- Keeps the rear half of a drone's battery from sliding on its metal deck, and from resting on screw heads.
- Datum: the midpoint between two button heads on the deck. They are 20 mm apart across the aircraft, 5.7 mm wide and 1.65 mm high, and must stay reachable.
- A strap 20 mm wide presses the battery down, centred 17 mm behind the datum. It passes through deck slots that begin 25 mm to either side.
- The deck has a 10 mm hole on the centre line, 15 mm behind the datum. Larger openings start 30 mm behind it.
- Battery: 50 mm wide, 0.8 kg, with a soft wrapping that sharp edges would damage. At 3 g this strap's share of the sideways pull is 12 N.
- Outdoors, 0 to 40 °C.
- 400 a year.

Grip comes from friction under the strap, so the pad lies mainly there. With a friction of about 0.5, the strap has to press with 12 / 0.5 = 24 N, which a hand-pulled strap gives.

- **Material:** chloroprene rubber. It grips, stands weather, and is kind to the battery's wrapping.
- **Thickness:** 4 mm. The battery then rides more than 2 mm above the 1.65 mm screw heads, with room for the rubber to give.
- **Outline:** 34 mm wide, and from about 2 to 27 mm behind the datum. Its rear edge ends with the strap's.
- **Front edge:** it comes to a blunt point between the two screw heads and slopes back past them. About 0.7 mm stays free, so the screws come out with the pad in place.
- **Process:** cut from sheet on a steel-rule die, which is cheap even for 400. Rounded corners peel less readily. Adhesive tape holds the pad down.

The part in build123d (millimetres):

```python
"""Rear pad. y runs to the rear, and the datum between the screw heads is at (0, 105, 0); the deck is at z = 0."""

from math import acos, sin, tan
from build123d import *

PAD_T, PAD_HALF = 4, 17


def outline(corners, radius=0):
    """A face through corners (x, y) or (x, y, own radius)."""
    stops = []
    for a, b, c in zip(corners[-1:] + corners[:-1], corners, corners[1:] + corners[:1]):
        at, r = Vector(b[:2]), b[2] if len(b) > 2 else radius
        back, on = (Vector(a[:2]) - at).normalized(), (Vector(c[:2]) - at).normalized()
        half = acos(back.dot(on)) / 2
        stops.append((at + back * r / tan(half), at + (back + on).normalized() * (r / sin(half) - r), at + on * r / tan(half)) if r else (at,))
    edges = []
    for here, there in zip(stops, stops[1:] + stops[:1]):
        if len(here) == 3:
            edges.append(Edge.make_three_point_arc(*here))
        edges.append(Edge.make_line(here[-1], there[0]))
    face = Face(Wire(edges))
    return face if face.normal_at().Z > 0 else -face


def whole(half):
    """The corners of a symmetric outline from those of its +x half."""
    return half + [(-p[0], *p[1:]) for p in half[::-1] if p[0]]


with BuildPart() as pad:
    extrude(outline(whole([(0, 105.5, 30), (PAD_HALF, 111, 6), (PAD_HALF, 132, 6)])), PAD_T)

result = pad.part
```
